Two level cross members, one between the front legs of a drone and one between the rear legs, carry its payload hanger. One part should serve both places.

Datum: the middle of its upper face, x across the aircraft.

- Leg brackets rest on the upper face at both ends, with M3 threads at x = ±137.4 and ±146.4, y = 0. Their seats leave room for 308 mm of length.
- The hanger's feet stand on the upper face, held by M4 screws from above at x = ±45, y = -5.
- At the front, two rails with the camera hang below from M4 screws at x = ±19.5, y = 0. They weigh about 12 N, acting 160 mm ahead.
- The hose jerks on the hanger with 320 N, shared equally by the two members.
- 200 are needed a year.

Each member takes 160 N, or 80 N at each hanger screw. Between the inner bracket screws that bends it with 80 N x 92.4 mm = 7.4 N m, and the camera adds 0.7 N m at the front.

A flat strip is enough: 6061-T6, 24 mm wide, 4 mm thick and 303 mm long, laser cut with rounded corners. At the rails' M4 holes the stress is 8,100 / 53 = 152 MPa, a little over half of yield. A 3 mm strip would reach 270 MPa, about its yield. With its ends taken as free, the 4 mm strip bows some 7 mm in the worst jerk, which I accept for a flat part.

The bracket holes are 3.4 mm clear, because their screws come from below. The hanger and rail holes are tapped M4 through the full 4 mm, so no nuts are needed between the legs. Both sets are in every piece. The rear one is simply turned half round and leaves its rail threads empty.

CAD program (FreeCAD, mm):

```python
"""Bridge."""

import math
import FreeCAD as App
import Part
from FreeCAD import Vector


def sin(degrees):
    return math.sin(math.radians(degrees))


BOTH = (1, -1)
CLEAR = {2.5: 2.9, 3: 3.4, 4: 4.5, 5: 5.5}  # ISO 273 medium clearance holes
SPLAY = 20
LEG_Y = 114
SKID_X = 374
BRIDGE_AT = 572
BRACKET_BOLTS = (32, 41)
BRIDGE_W, BRIDGE_T, BRIDGE_GAP = 24, 4, 27
BRIDGE_X = SKID_X - BRIDGE_AT * sin(SPLAY)
HANGER_BOLT = (45, 119)
CARRIER_W = 50
RAIL_W = 11
RAIL_X = (CARRIER_W - RAIL_W) / 2
BRIDGE_HOLES = [(s * (BRIDGE_X - u), 0, CLEAR[3]) for s in BOTH for u in BRACKET_BOLTS]
BRIDGE_HOLES += [(s * HANGER_BOLT[0], LEG_Y - HANGER_BOLT[1], 4) for s in BOTH]
BRIDGE_HOLES += [(s * RAIL_X, 0, 4) for s in BOTH]


def drill(shape, holes):
    """Cuts these through holes, each given as x, y and diameter, in the plate."""
    tools = [Part.makeCylinder(d / 2, BRIDGE_T + 2, Vector(x, y, -BRIDGE_T - 1)) for x, y, d in holes]
    return shape.cut(tools)


length = 2 * (BRIDGE_X - BRIDGE_GAP)
bridge = Part.makeBox(length, BRIDGE_W, BRIDGE_T, Vector(-length / 2, -BRIDGE_W / 2, -BRIDGE_T))
corners = [e for e in bridge.Edges if e.BoundBox.ZLength > BRIDGE_T / 2]
bridge = bridge.makeFillet(4, corners)
bridge = drill(bridge, BRIDGE_HOLES)

result = bridge
Part.show(result)
```
